- Ends each of three legs of a folding music stand, and must grip wooden floors without scratching them.
- Leg: steel tube, 22 mm outside, 0.8 mm wall, cut square and open at the end.
- In use the leg slopes 29° below level, so the floor meets the foot at its lower corner and not on its flat end.
- Load: 15 N standing, 22 N when the stand is about to tip.
- Folded, the leg lies along a 30 mm column, with its axis 31 mm from the column's. The foot may rest on a brace there.
- It must stay on through daily folding, and go on by hand in assembly.
- 60,000 a year.

Grip, a soft contact and a hold without fasteners all point to rubber, compression moulded as a plain cap.

The bore is 21 mm on a 22 mm leg, so the cap is stretched by 1 mm and holds itself. It covers 23 mm of the tube. The wall is an even 3 mm, and the sole is 4 mm thick because the tube's cut edge presses on it from inside.

At 29° the foot stands on its corner, so that corner has a 4 mm radius: the foot rolls on to the floor at any small change of angle instead of standing on a sharp edge. The rim has a 1 mm radius. At 27 mm outside, the cap clears the folded column by about 2 mm. The mould's flash line lies at the rim, away from the floor.

The part in FreeCAD (millimetres):

```python
"""Foot."""

import FreeCAD as App
import Part
from FreeCAD import Vector

LEG_D = 22
FOOT_D, FOOT_L, FOOT_SOLE, FOOT_R, FOOT_RIM, FOOT_STRETCH = 27, 27, 4, 4, 1, 1

bore = Part.makeCylinder(
    (LEG_D - FOOT_STRETCH) / 2, FOOT_L, Vector(0, 0, -FOOT_SOLE - FOOT_L)
)

foot = Part.makeCylinder(FOOT_D / 2, FOOT_L, Vector(0, 0, -FOOT_L))
top_edge = max(foot.Edges, key=lambda e: e.CenterOfMass.z)
foot = foot.makeFillet(FOOT_R, [top_edge])
bottom_edge = min(foot.Edges, key=lambda e: e.CenterOfMass.z)
foot = foot.makeFillet(FOOT_RIM, [bottom_edge])
foot = foot.cut(bore)

result = foot
Part.show(result)
```
